The floor of a clear electronics box carries its walls, a battery holder of 80 x 58 mm and a shelf of boards. Positions are from its centre, in mm. Two long walls, 3 thick, are centred at y = ±36.5, each with tabs 14 wide at x = ±25.5. Two end walls, also 3 thick, are centred at x = ±44.8, each with a tab 45 wide. M3 screws rise into the long walls at (0, ±36.5) and into shelf standoffs at (-23, 31.7) and (7.7, 31.7). From below, three M3 screws hold the box to the robot's deck over 4 mm spacers at (29, 0) and (-26, ±26), and need threads here. A pair of 1.6 mm leads rises at (-8, 31.4). A hand on the lid presses with 100 N. Make 500 a year; the contents must be visible.

Everything here is a position in a plane, which suits clear 3 mm acrylic cut on the laser. The sheet is extruded, not cast, because it softens and flows round heat-set inserts. Those give the three deck screws their threads, in 4 mm holes, with nothing standing up under the battery holder.

The plate is 96 x 79 mm, so it reaches 1.5 mm past the long walls' outer faces and 1.7 mm past the end walls'. The long walls' tabs drop into notches open at the edge, and the end walls' into closed slots that hold them lengthwise. Both have 0.3 mm of play.

Under the hand, the spacer at x = 29 takes 100 x 26 / 55 = 47 N. The end wall is 16 mm away, and the notches and the insert's hole leave 66 mm of width at the spacer. That makes 47 x 16 / 99 mm³ = 8 MPa on average, low enough to allow for a peak at the hole.

Screw holes are 3.3 mm and the lead hole 4.4 mm. Four more 3.3 mm holes lie near the corners.

CAD program (CadQuery, mm):

```python
"""Box floor."""

import cadquery as cq

SIDES = (-1, 1)
SHEET = 3  # thickness of the acrylic, floor and walls alike
PLAY = 0.3  # of whatever goes into a laser-cut slot or hole
BOX_L = 96
BOX_W = 79
BOX_CORNER = 2.5
LONG_Y, END_X = 36.5, 44.8  # middles of the walls
TAB_L, TAB_AT, END_TAB_L = 14, 25.5, 45
SCREW_D = 3
SCREW_HOLE = SCREW_D + PLAY
INSERT_D = 4
FLOOR_HOLES = [(x, side * 31) for x in (-39, 32) for side in SIDES]
RISER_D, RISER = 4.4, (-8, 31.4)  # way for the pair of leads
BOX_MOUNTS = [(-26, -26), (29, 0), (-26, 26)]  # inserts for the screws from under the deck
STANDOFFS = [(-23, 31.7), (7.7, 31.7)]


def make_box_lid():
    return (
        cq.Workplane("XY")
        .rect(BOX_L, BOX_W)
        .extrude(SHEET)
        .edges("|Z")
        .fillet(BOX_CORNER)
        .faces(">Z")
        .workplane(origin=(0, 0, 0))
        .rarray(2 * TAB_AT, BOX_W, 2, 2)  # open notches for the long walls' tabs
        .rect(TAB_L + PLAY, BOX_W - 2 * LONG_Y + SHEET + PLAY)
        .cutThruAll()
        .rarray(2 * END_X, 1, 2, 1)
        .rect(SHEET + PLAY, END_TAB_L + PLAY)
        .cutThruAll()
        .rarray(1, 2 * LONG_Y, 1, 2)
        .hole(SCREW_HOLE)
    )


floor = (
    make_box_lid()
    .faces(">Z")
    .workplane(origin=(0, 0, 0))
    .pushPoints(FLOOR_HOLES + STANDOFFS)
    .hole(SCREW_HOLE)
    .pushPoints(BOX_MOUNTS)
    .hole(INSERT_D)
    .pushPoints([RISER])
    .hole(RISER_D)
)

result = floor
```
